A lift carriage runs in a mast, and a cable chain hangs beside it. This bracket carries the chain's moving end and travels with the carriage. Datum: the lower of two M6 threads in the front face of a carriage post; x backward, y outward, z up.

- Second M6 thread at z 130.
- Chain end: flat face at y 225, M6 threads at x 102 and 132, z 320.
- A ledge for hose fittings, x 62 to 192, is welded to the bracket at y 225, z 332 to 338.
- From these fittings a hose of 14 and a cable of 7 run down inside the bracket and leave it forward, through y 80 to 122, z -36 to -14.
- The chain, 150 wide, hangs at x 42 to 192 and must run freely inside.
- Fixed mast parts fill x 3 to 192 out to y 36, and from x 35 on out to y 105; the bracket passes them over the full stroke.
- Boards pass 57 in front of the post.
- Chain and hoses weigh about 50 N. 25 a year.

The bracket has to reach round fixed parts, so it is a folded wall open toward the mast. One sheet of 6 mm S355 forms a front wall on the post, an outer wall at y 225 and a short return of 66 behind the chain. Inside, 12 stays free between chain and return.

The front wall carries the 50 N on edge. It is 225 high, so the two screws, 130 apart, see little. It stands 6 in front of the post, well clear of passing boards.

Only the chain end and ledge need height. There the outer wall rises as a tower 130 wide, to 457 in all, while the rest stays low. Two triangular windows lighten the front wall and leave a diagonal between them; the lower one is also the way out for hose and cable, so it must stay open. Outline, windows and holes are laser-cut flat, then it is folded with inside radii of 10, welded to its ledge and painted.

The part in FreeCAD (millimetres):

```python
"""Foot box. Carries the moving end of the cable chain; open toward the mast, whose fixed parts it passes.

The solid's origin is not the brief's datum: x 0 is the post's front face, y 0 the outer wall's inner face, z 0 the lower edge,
and y runs inward, toward the mast. The datum thread lies at 0, 225, 65.
The constants count from the whole machine's origin, where that thread lies at 412, -292, 105.
"""

import math
import FreeCAD as App
import Part
from FreeCAD import Vector

HANDS = (-1, 1)  # near side, far side
WIDE = {4: 4.8, 5: 5.8, 6: 7, 8: 10, 10: 12, 12: 15, 16: 18.5}  # for holes in and against weldments
EDGE_BREAK = 0.3  # chamfer on the cut edges of large plates and long sections
MAST_Y = 320
SIDE_T = 8
SIDE_OUT = MAST_Y + SIDE_T
BAND_X = 454
BAND_W = 150
BAND_T = 40
BAND_FIXED = 1695
BAND_PITCH = 56
BAND_LINKS = 27
BAND_BEND = 60
BAND_SWAY = 20
KNUCKLE_Y = -16
BAND_BENT = 180 // BAND_BEND  # hinges in the loop
BAND_HANGING = BAND_LINKS - BAND_BENT
BAND_MOVING, BAND_END_H = BAND_FIXED - (BAND_HANGING - 1) * BAND_PITCH, 28
BAND_MID, BAND_IN = BAND_X + BAND_W / 2, -(SIDE_OUT + BAND_T / 2)
BAND_OUT = BAND_IN + 2 * KNUCKLE_Y - BAND_PITCH / math.tan(math.radians(BAND_BEND / 2))
BAND_NUTS = [(hand * 15, -BAND_T / 2 - BAND_SWAY, BAND_END_H - 10) for hand in HANDS]
BAND_END_SCREWS = [(BAND_MID + x, BAND_MOVING + z) for x, _, z in BAND_NUTS]
POST_X = 412
BOX_T, BOX_Y, BOX_X1, BOX_Z, BOX_H, BOX_RETURN = 6, -280, 622, 40, 225, 60
BOX_TOWER, BOX_TOP, BOX_R = (474, 604), 497, 10
BOX_WALL = BAND_OUT - BAND_T / 2 - BAND_SWAY
BOX_SCREWS = [(-292, 105), (-292, 235)]  # y, z
BOX_WINDOWS = [[(25, 60), (140, 205), (25, 205)], [(30, 12), (165, 12), (165, 180)]]  # from the outer wall and the lower edge


def outline(points):
    """A polygon; a third number rounds that corner."""
    corners = [Vector(point[0], point[1], 0) for point in points]
    ends, arcs = [], []
    for i, point in enumerate(points):
        corner = corners[i]
        if len(point) < 3:
            ends.append((corner, corner))
            arcs.append(None)
            continue
        r = point[2]
        a = (corners[i - 1] - corner).normalize()
        b = (corners[(i + 1) % len(corners)] - corner).normalize()
        half = a.getAngle(b) / 2
        start = corner + a * (r / math.tan(half))
        end = corner + b * (r / math.tan(half))
        middle = corner + (a + b).normalize() * (r / math.sin(half) - r)
        ends.append((start, end))
        arcs.append(Part.Arc(start, middle, end).toShape())
    edges = []
    for i, arc in enumerate(arcs):
        if arc:
            edges.append(arc)
        edges.append(Part.LineSegment(ends[i][1], ends[(i + 1) % len(ends)][0]).toShape())
    return Part.Face(Part.Wire(edges))


out, back, inner = -BOX_T, BOX_X1 - POST_X, BOX_Y - BOX_WALL

# folded sheet
sheet = outline([
    (out, inner),
    (out, out, BOX_R + BOX_T),
    (back, out, BOX_R + BOX_T),
    (back, BOX_RETURN),
    (back - BOX_T, BOX_RETURN),
    (back - BOX_T, 0, BOX_R),
    (0, 0, BOX_R),
    (0, inner),
]).extrude(Vector(0, 0, BOX_H))
tower = Part.makeBox(
    BOX_TOWER[1] - BOX_TOWER[0], BOX_T, BOX_TOP - BOX_Z - BOX_H,
    Vector(BOX_TOWER[0] - POST_X, out, BOX_H),
)
box = sheet.fuse(tower).removeSplitter()

# windows and screw holes
cuts = []
for points in BOX_WINDOWS:
    window = outline([(*point, 6) for point in points]).extrude(Vector(0, 0, out))
    cuts.append(window.rotated(Vector(0, 0, 0), Vector(1, 1, 1), 120))  # x to y, y to z
for y, z in BOX_SCREWS:
    cuts.append(Part.makeCylinder(WIDE[6] / 2, BOX_T, Vector(out, y - BOX_WALL, z - BOX_Z), Vector(1, 0, 0)))
for x, z in BAND_END_SCREWS:
    cuts.append(Part.makeCylinder(WIDE[6] / 2, BOX_T, Vector(x - POST_X, out, z - BOX_Z), Vector(0, 1, 0)))
box = box.cut(cuts)

# the sheet's cut edges along both skins, all but its round holes
rims = []
for e in box.Edges:
    across = abs(e.Length - BOX_T) < 0.01
    bend_line = abs(e.Length - BOX_H) < 0.01 and e.CenterOfMass.y < BOX_R + 0.01
    if not (e.isClosed() or across or bend_line):
        rims.append(e)

result = box.makeChamfer(EDGE_BREAK, rims)
Part.show(result)
```
